- Ten a year, two in each drone. The pair stiffens the plate that the main landing gear is bolted to, and passes landing loads into two fuselage frames.
- Datum: underside of the gear plate, on the fuselage's centreline; mm.
- The plate is 10 thick and 84 wide; one piece stands along each side edge, fore and aft. A tenon of the plate, 20 long and centred 32 behind the front frame, reaches out 4 further.
- The frames are 4 thick, and 66 apart face to face. They can be slotted.
- A gas cylinder 120 across runs above, its axis 76 over the datum. It must not be touched.
- The fuselage's shell curves up below: 46 out from the centreline, its inside is only about 0.5 under the datum.
- Load: 80 N m about the fuselage's length, from a hard landing on one wheel.
- Indoors, dry, bonded for life.

The 80 N m lifts one edge of the plate and pushes the other down. With the two walls 88 mm apart, that is 80 / 0.088 = 910 N on each, half of it to each frame. A wall standing on edge is stiff in just that direction.

I cut it from 4 mm birch plywood, which bonds to the plate and frames, and the laser makes its joints in the same cut.

It is 28 mm high, to be as deep as the cylinder allows: its upper inner corner passes the cylinder at 3.8 mm. A notch 20.2 mm long and 10 mm high takes the plate's tenon. It is open below, so it backs the glue only where the plate's edge is lifted. The edge that is pushed down hangs on the glue alone: 910 N on (66 - 20.2) x 10 = 458 mm², or 2.0 MPa. Birch plywood shears between its veneers at about 2.5 MPa, so this holds with little to spare, and the joint must be glued over its full face.

At each end a tab 10 mm high runs through the frame's full 4 mm. It starts 12 mm up, clear of the plate.

CAD program (CadQuery, mm):

```python
"""Gear box side. It is bonded along the gear plate's edge, and takes a landing on one wheel to the two frames.

It is drawn lying flat: x runs aft from the middle of the plate's tenon, y up from the plate's underside, z through the thickness.
"""

import cadquery as cq

PLAY = 0.2
PLY = 4
GEAR_PLY = 10
FRAME_Y = (165, 330, 640, 935, 1158, 1275, 1345, 1510, 1800)
GEAR_Y = 1311
GEAR_SIDE_HEIGHT = 28
GEAR_SIDE_TAB = (12, 22)
GEAR_TENON = 20
GEAR_BOX_Y = (FRAME_Y[5] - GEAR_Y, FRAME_Y[6] + PLY - GEAR_Y)


def pad(xs, ys, zs):
    """A rectangle between xs and ys, extruded between zs."""
    return (
        cq.Workplane("XY", origin=(xs[0], ys[0], zs[0]))
        .rect(xs[1] - xs[0], ys[1] - ys[0], centered=False)
        .extrude(zs[1] - zs[0])
    )


def about(middle, size):
    return middle - size / 2, middle + size / 2


front, back = GEAR_BOX_Y
result = (
    pad((front + PLY, back - PLY), (0, GEAR_SIDE_HEIGHT), (0, PLY))
    .union(pad((front, back), GEAR_SIDE_TAB, (0, PLY)))
    .cut(pad(about(0, GEAR_TENON + PLAY), (0, GEAR_PLY), (0, PLY)))
)
```
